This part insulates the end of one stator tooth and carries the coil's end turns. Take x from the motor's axis along the tooth, y across, z = 0 on the iron's end face.

The tooth is 6.6 mm wide. Its shoe runs from x = 21 to 22.8 and is 8.8 wide at the tip; the yoke starts at x = 32.2. There is a 1.6 mm hole in the yoke at x = 33.4. A film liner must lap each flank of your part by 2 mm. The coil lies between x = 23.1 and 31.8 and builds up 2.3 mm at the inner end and 4.55 at the outer.

At the rear end, two 0.8 mm terminal pins, 8 long, stand at x = 22, y = ±2.2, with their tips at z = 11. A circuit board rests on the part at z = 8.4, out to radius 33.5. A retaining ring 1.5 mm thick starts at radius 34.9. The winding reaches 130 °C. Quantity: 144,000 a year.

At 144,000 a year this is a moulding, in flame-retardant PBT with 30% glass for the 130 °C winding. It parts at the face that lies on the iron.

A saddle as wide as the tooth carries the wire. Its flanks are straight for 2 mm, where the liner laps them, and then round off at 1.2 mm radius, so it is 3.2 high. It is hollow underneath, with 1.2 mm walls, to avoid a thick lump.

The inner cheek is 6 mm high, above the coil's 3.2 + 2.3 = 5.5, and follows the shoe's outline. It takes the pins 3 mm deep. The outer cheek is 8.4 high, so it clears the coil's 7.75 and carries the board.

A tapered peg, 1.5 mm at its root and 3 long, locates the cap in the yoke's hole. The foot above it ends at x = 34.3, which leaves 0.6 mm before the retaining ring for the gate's vestige.

CAD program (OpenSCAD, mm):

```openscad
// Tooth cap. Its first LINER_LAP of height continue the tooth's flanks, so the liners lie on it.

$fn = 96;
eps = 0.01;

STATOR_BORE = 42;
BOND = 0.04;  // play on the diameter of a bonded seat
TOOTH_W = 6.6;
YOKE_X = 32.2;
SHOE_X = 22.8;
SHOE_TIP = [21.6, 4.4];
PEG_D = 1.5;
PEG_L = 3;
CAP_PEG_R = 33.4;
RING_T = 1.5;
LINER_LAP = 2;
SADDLE_R = 1.2;
SADDLE_WALL = 1.2;
CAP_FOOT = [1.6, 4];
SADDLE_H = LINER_LAP + SADDLE_R;
INNER_CHEEK = [2, 6];  // thickness and height
OUTER_CHEEK = [1, 11, 8.4];  // thickness, width and height
PIN_D = 0.8;
PIN_IN = 3;
PIN_AT = [22, 2.2];
DRAFT = 0.6;
RECESS_DRAFT = 2;

front = STATOR_BORE / 2;
flank = TOOTH_W / 2;

// A convex outline, drawn in by the draft angle as it rises.
module drafted(height, angle) {
    hull() {
        linear_extrude(eps) children();
        translate([0, 0, height - eps])
            linear_extrude(eps) offset(delta = -height * tan(angle)) children();
    }
}

// A closed outline from its half on the +y side.
module mirrored(half) {
    polygon(concat(half, [for (i = [len(half) - 1 : -1 : 0]) [half[i][0], -half[i][1]]]));
}

module saddle() {
    translate([SHOE_X - 0.5, 0, 0])
        rotate([90, 0, 90])
            linear_extrude(YOKE_X - SHOE_X + 1)
                hull() {
                    translate([-flank, 0]) square([TOOTH_W, SADDLE_H - SADDLE_R]);
                    for (side = [-1, 1])
                        translate([side * (flank - SADDLE_R), SADDLE_H - SADDLE_R]) circle(SADDLE_R);
                }
}

// The shoe's slope and the shallower lip behind it are two convex bodies that cross at the root.
module inner_cheek() {
    root = [SHOE_X, flank];
    lip = [front + INNER_CHEEK[0], flank - 0.1];
    drafted(INNER_CHEEK[1], DRAFT)
        mirrored([[front, SHOE_TIP[1]], SHOE_TIP, SHOE_TIP + 1.1 * (root - SHOE_TIP)]);
    drafted(INNER_CHEEK[1], DRAFT)
        mirrored([lip + 3 * (root - lip), lip]);
}

module outer_cheek() {
    translate([YOKE_X + OUTER_CHEEK[0] / 2, 0, 0]) {
        drafted(OUTER_CHEEK[2], DRAFT)
            square([OUTER_CHEEK[0], OUTER_CHEEK[1]], center = true);
        drafted(RING_T, DRAFT)
            translate([0, -CAP_FOOT[1] / 2]) square(CAP_FOOT);
    }
}

module recess_outline() {
    offset(r = 0.5) offset(delta = -0.5)
        square([YOKE_X - front - INNER_CHEEK[0], TOOTH_W - 2 * SADDLE_WALL], center = true);
}

module recess() {
    translate([(front + INNER_CHEEK[0] + YOKE_X) / 2, 0, 0]) {
        drafted(SADDLE_H - SADDLE_WALL, RECESS_DRAFT) recess_outline();
        translate([0, 0, -eps]) linear_extrude(2 * eps) recess_outline();
    }
}

module peg() {
    translate([CAP_PEG_R, 0, -PEG_L])
        cylinder(r1 = PEG_D / 2 - 0.1, r2 = PEG_D / 2, h = PEG_L + eps);
}

difference() {
    union() {
        saddle();
        inner_cheek();
        outer_cheek();
        peg();
    }
    recess();
    for (side = [-1, 1])
        translate([PIN_AT[0], side * PIN_AT[1], INNER_CHEEK[1] - PIN_IN])
            cylinder(d = PIN_D + BOND, h = PIN_IN + eps);
}
```
